This is the left half of the outer surface of a small drone's lower fin, which steadies the aircraft and stands over its landing skid; we need 60 a year. Measured from the tail face and the body's axis, the trailing edge is upright at x = 0, and the symmetrical section has a chord of 329 mm and 11% thickness at 109 mm below the axis, 188 mm and 11.5% at 193, and 81 mm and 12% at 270. It meets a round body whose radius grows from 71 mm at x = 0 to 109 mm at x = 330, a matching right half on the centre plane, a 3 mm strip behind their seam at the nose, 3 mm ribs starting at 93, 156 and 216 mm, a solid end block from 256 to 268 mm, and a skid whose top is at 268 mm; it sees 550 Pa of air pressure, sunlight and 70 °C.

The surface is large, thin and lightly loaded: about 0.039 m² at 550 Pa is 21 N, spread over ribs about 60 mm apart. I form it from 0.5 mm ASA, which stands sunlight and 70 °C, and which comes to about 21 g. Half a symmetrical fin is open on its flat side, so it draws off a one-sided tool, and a router then trims the edges.

The trims set the fit. The root follows the round body with 0.1 mm for glue, and the lower end stops at 267.8 mm, 0.2 mm clear of the skid. At the nose the edge ends 0.09 mm short of the centre plane, so two halves can't hold each other apart. Toward the trailing edge the outside is thickened gradually, which leaves room there for both skins and a 0.3 mm glue line. There is no cut-out, since this fin has no moving surface.

The part in build123d (millimetres):

```python
"""Left lower fin skin."""

import math
from functools import cache
from typing import NamedTuple
from build123d import *

AXIS_HEIGHT = 270
PLY = 3
SHELL = 0.9
WING_SKIN = 0.6
FIN_SKIN = 0.5
GLUE, SEAM = 0.1, 0.09  # bond line; each formed half ends so far short of its parting plane
TRAILING_GAP = 0.15  # half the glue line in a trailing edge
ROOT_GAP = 0.5  # between a wing or canard skin and the fuselage
TRIM_RADIUS = 1.5  # inside corners of routed skins
UPPER, LOWER = 1, -1
PROFILE = [(-40, 68), (0, 71), (110, 80), (220, 93), (330, 109), (450, 124), (570, 138), (700, 150),
           (840, 156), (960, 153), (1080, 136), (1190, 108), (1290, 65), (1384, 4)]  # x, radius


class Panel(NamedTuple):
    """A wing, canard or fin. In its own frame x runs forward from the trailing edge, y outboard and z across the thickness."""

    trailing: float  # x of the straight trailing edge in the aircraft
    rows: tuple  # span, chord, thickness and camber of four-digit NACA sections
    skin: float
    sweep: float  # of the leading edge
    root: float  # span at which the loft starts, inside the fuselage
    hinge: tuple  # x, z
    notch: tuple  # span of the control surface's cut-out
    shroud: float  # how far the skin ends ahead of the hinge

    @property
    def tip(self):
        return self.rows[-1][0]


WING = Panel(201, ((0, 390, 0.12, 0.02), (900, 195, 0.12, 0.02)), WING_SKIN, 12, 84, (64, 3.3), (450, 863), 4.5)
FIN = Panel(0, ((109, 329, 0.11, 0), (193, 188, 0.115, 0), (270, 81, 0.12, 0)), FIN_SKIN, 55, 62, (29.5, 0), (96, 216), 4.5)
CAP = 2
CAP_GAP = 0.2
WING_LUG = (254, 6, 12)
LUG_SCREW = 5
LUG_PLAY = 0.3
LUG_ACCESS = 10
WING_RIB_YS = 142, 215, 330, WING.notch[0] - PLY, 545, 642, 755, WING.notch[1]  # inboard faces
SERVO_WINDOW = (48, 52)
SERVO_WINDOW_AT = (106, 674)
CAP_HEAD = {2: (3.8, 1.5), 3: (5.5, 2.5), 4: (7, 3), 5: (8.5, 4)}  # head, key
FAR = 3000


@cache
def meridian(depth=0):
    """The fuselage's profile, depth under its surface."""
    points = PROFILE
    if depth:
        slope = lambda x: radius(x + 0.5) - radius(x - 0.5)
        points = [(x, r - depth * math.hypot(1, slope(x))) for x, r in PROFILE]
    return Edge.make_spline(points, parameters=[x for x, _ in PROFILE])


def radius(x, depth=0):
    return meridian(depth).geom_adaptor().Value(x).Y()


def half_width(x, z, depth=SHELL + GLUE):
    """Room beside the centre plane at the height z."""
    return math.sqrt(radius(x, depth) ** 2 - z * z)


@cache
def foil(panel, row, side, depth, count):
    """Points of one side of a row, from the leading to the trailing edge, depth under the surface."""
    _, chord, thickness, camber = row

    def point(u):
        half = 5 * thickness * (0.2969 * math.sqrt(u) - 0.126 * u - 0.3516 * u**2 + 0.2843 * u**3 - 0.1036 * u**4)
        mean = camber / 0.16 * (0.8 * u - u * u) if u < 0.4 else camber / 0.36 * (0.2 + 0.8 * u - u * u)
        return chord * (1 - u), chord * (mean + side * half) + side * (panel.skin + TRAILING_GAP) * u

    points = []
    for u in [(k / count) ** 2 for k in range(count + 1)]:
        (x, z), (x0, z0), (x1, z1) = point(u), point(max(u - 1e-8, 0)), point(min(u + 1e-8, 1))
        stretch = (1 - u) / math.cos(math.radians(panel.sweep))  # a swept skin is thicker along the chord
        inward = (z0 - z1) * side * stretch, (x1 - x0) * side * bool(u)
        step = depth / math.hypot(*inward)
        points.append((x + step * inward[0] * stretch, z + step * inward[1]))
    return points


@cache
def aerofoil(panel, span, side, depth=0, count=16):
    """One side of the section at any span, blended from the rows."""
    weights = [math.prod((span - other[0]) / (row[0] - other[0]) for other in panel.rows if other != row) for row in panel.rows]
    columns = zip(*(foil(panel, row, side, depth, count) for row in panel.rows))
    return [tuple(sum(w * p[i] for w, p in zip(weights, column)) for i in (0, 1)) for column in columns]


def chord(panel, span, depth=0):
    return aerofoil(panel, span, UPPER, depth)[0][0]


def height(panel, span, x, side, depth=0):
    """z of the surface over a point of the plan."""
    points = aerofoil(panel, span, side, depth, 160)
    for (x0, z0), (x1, z1) in zip(points, points[1:]):
        if x1 <= x <= x0:
            return z0 + (z1 - z0) * (x - x0) / (x1 - x0)
    return 0


def fair(points):
    return Edge.make_spline(points, parameters=list(range(len(points))))


def across(span):
    """The plane of a panel's section."""
    return Plane.XZ.offset(-span)


def stations(panel, start, end):
    """Spans of the sections through which a panel is lofted."""
    steps = 1 if len(panel.rows) == 2 else 6
    return [start + (end - start) * k / steps for k in range(steps + 1)]


def skin_end(panel):
    return panel.tip - CAP - CAP_GAP


def root_line(panel, side):
    """Where a skin meets the fuselage, in the panel's plan, carried on past both edges; the fins are bonded there."""

    def meets(x):
        span = radius(panel.trailing + x)
        for _ in range(3):
            span = half_width(panel.trailing + x, height(panel, span, x, side, panel.skin), 0) + (GLUE if panel is FIN else ROOT_GAP)
        return x, span

    nose = chord(panel, panel.root)
    for _ in range(6):
        nose = chord(panel, meets(nose)[1])
    return [meets(x) for x in (-10, *(nose * k / 10 for k in (1, 3, 5, 7, 8, 9)), nose - 4, nose + 6)]


def notch_outline(panel):
    """The cut-out for a control surface."""
    inner, outer = panel.notch
    with BuildSketch() as sketch:
        with Locations((0, (inner + outer) / 2)):
            RectangleRounded(2 * (panel.hinge[0] + panel.shroud), outer - inner, TRIM_RADIUS)
    return sketch.sketch


LUG_SCREW_Y = WING_RIB_YS[0] + PLY + LUG_PLAY + CAP_HEAD[LUG_SCREW][0] / 2


def lower_skin_openings():
    with BuildSketch() as sketch:
        with Locations(SERVO_WINDOW_AT):
            RectangleRounded(*SERVO_WINDOW, PLY)
        with Locations((WING_LUG[0], LUG_SCREW_Y)):
            Circle(LUG_ACCESS / 2)
    return sketch.sketch


@cache
def skin(panel, side, notched=True):
    sections = []
    for span in stations(panel, panel.root, skin_end(panel)):
        outer, inner = (aerofoil(panel, span, side, depth) for depth in (0, panel.skin))
        sections.append(across(span) * Face(Wire([fair(outer), Edge.make_line(outer[-1], inner[-1]), fair(inner), Edge.make_line(inner[0], outer[0])])))
    root = root_line(panel, side)
    with BuildPart() as part:
        loft(sections)
        split(bisect_by=Plane.XY.offset(side * SEAM), keep=Keep.TOP if side == UPPER else Keep.BOTTOM)
        with BuildSketch():
            with BuildLine():
                Spline(root)
                Polyline(root[-1], (FAR, root[-1][1]), (FAR, 0), (root[0][0], 0), root[0])
            make_face()
            if notched:
                add(notch_outline(panel))
            if (panel, side) == (WING, LOWER):
                add(lower_skin_openings())
        extrude(amount=AXIS_HEIGHT, both=True, mode=Mode.SUBTRACT)
    return part.part


result = skin(FIN, UPPER, notched=False)
```
